- Joins an air piston to the crossbar that swings two gripper jaws. Datum: its upper end face.
- Piston: 8 H7 socket, 1 mm deep. A countersunk M4 screw comes down through it and reaches 5.9 mm past the datum.
- Crossbar: 8 H7 socket, 1.8 mm deep, with its floor 21.9 mm below the datum. An M4 screw comes up through it and reaches 8.2 mm into the rod.
- Between them the rod slides 4.4 mm in an 8 mm sintered bush, a quad ring and a wiper. These are fitted over its lower end.
- Air at 8 bar above must not leak through to the crossbar.
- Pull up to 750 N, push about 600 N, every cycle.
- Greased, with fine metal dust outside the wiper.
- 1,000 a year.

A seal and a bush both run on this surface, so it has to be hard, smooth and free of rust. Stainless 420 is turned from bright bar, hardened to 48 HRC and ground centreless to 7.98 mm, which slides in the 8 mm bush and seats in both sockets.

The rod is a plain cylinder, 21.9 mm long, so that each end bears on a socket's floor. The lower end has a slim lead-in, 0.3 × 0.5 mm, to pass the quad ring and wiper without cutting them.

Both threaded holes are blind, 8.2 and 11 mm deep. The 2.7 mm left between them keeps the air in. The upper hole is counterbored 4.2 × 2.5 mm, which clears the thread's run-out under the screw's head and leaves 3.4 mm engaged. Round the threads, the pull of 750 N over 37 mm² is 20 N/mm².

The model, in OpenSCAD:

```openscad
// Piston rod. Origin: the end that sits in the piston; it points down.

$fn = 96;

PITCH = 0.7;  // M4
TAP_DRILL = 4 - PITCH;
EDGE = 0.3;  // broken edges and the mouths of small holes
BASE_Z = 98.5;
CYLINDER_H = 20.5;
BODY_H = 23.5;
SLOT_DEPTH = 19;
PIVOT_DROP = 16.5;
FLOOR_T = 6;
STROKE = 4.4;
RECESS_H = 1.5;
ROD_D = 7.98;
BUSH_L = 6;
// 30 degrees, for the quad ring and the wiper
ROD_LEAD_IN = 0.3;
ROD_LEAD_IN_L = 0.5;
// for the crossbar's screw
ROD_THREAD = 9.4;
ROD_DRILL = 11;
// for the piston's screw; both holes are blind, so no air gets through
ROD_TOP_THREAD = 7;
ROD_TOP_DRILL = 8.2;
// clears the thread's run-out under the head of the piston's screw
ROD_COUNTERBORE_D = 4.2;
ROD_COUNTERBORE_DEPTH = 2.5;
PISTON_SOCKET = 1;
BAR_SOCKET = 1.8;
PISTON_HOLE = 5;
BOSS_LAND = 0.6;
BOSS_LIP = 0.7;
QUAD_GROOVE_W = 2;
WIPER_HEEL = 2.6;
THROAT_H = 1;
BAR_TOP = 8;
JOINT_Z = BASE_Z - CYLINDER_H;
PIVOT_Z = JOINT_Z - PIVOT_DROP;
BORE_DEPTH = CYLINDER_H - FLOOR_T;
RECESS_TOP = BORE_DEPTH + RECESS_H;
PISTON_Z = JOINT_Z + RECESS_TOP;
SLOT_FLOOR = SLOT_DEPTH - BODY_H;
WIPER_BACK = SLOT_FLOOR + THROAT_H + WIPER_HEEL;
BUSH_TOP = WIPER_BACK + BUSH_L;
ROD_GROOVE_Z = BUSH_TOP + BOSS_LAND;
BOSS_H = ROD_GROOVE_Z + QUAD_GROOVE_W + BOSS_LIP;
BAR_Z = PIVOT_Z + STROKE / 2;
HUB_END = RECESS_TOP - BOSS_H - STROKE;
ROD_Z = PISTON_Z - HUB_END + PISTON_SOCKET;
ROD_L = ROD_Z - (BAR_Z + BAR_TOP - BAR_SOCKET);
eps = 0.01;

// A flat-bottomed hole whose mouth is chamfered by the given width.
module chamfered_hole(diameter, depth, width = EDGE) {
    r = diameter / 2;
    rotate_extrude()
        polygon([[0, width], [r + width, width], [r + width, 0], [r, -width], [r, -depth], [0, -depth]]);
}

// A plain hole, down from the origin.
module hole(diameter, depth) {
    translate([0, 0, -depth])
        cylinder(d = diameter, h = depth + eps);
}

module rod_body() {
    r = ROD_D / 2;
    rotate_extrude()
        polygon([
            [0, -ROD_L],
            [r - ROD_LEAD_IN, -ROD_L],
            [r, -ROD_L + ROD_LEAD_IN_L],
            [r, -EDGE / 2],
            [r - EDGE / 2, 0],
            [0, 0]
        ]);
}

module rod() {
    difference() {
        rod_body();

        chamfered_hole(4, ROD_TOP_THREAD, (PISTON_HOLE - 4) / 2);
        hole(ROD_COUNTERBORE_D, ROD_COUNTERBORE_DEPTH);
        hole(TAP_DRILL, ROD_TOP_DRILL);

        translate([0, 0, -ROD_L])
            rotate([180, 0, 0]) {
                chamfered_hole(4, ROD_THREAD, EDGE / 2);
                hole(TAP_DRILL, ROD_DRILL);
            }
    }
}

rod();
```
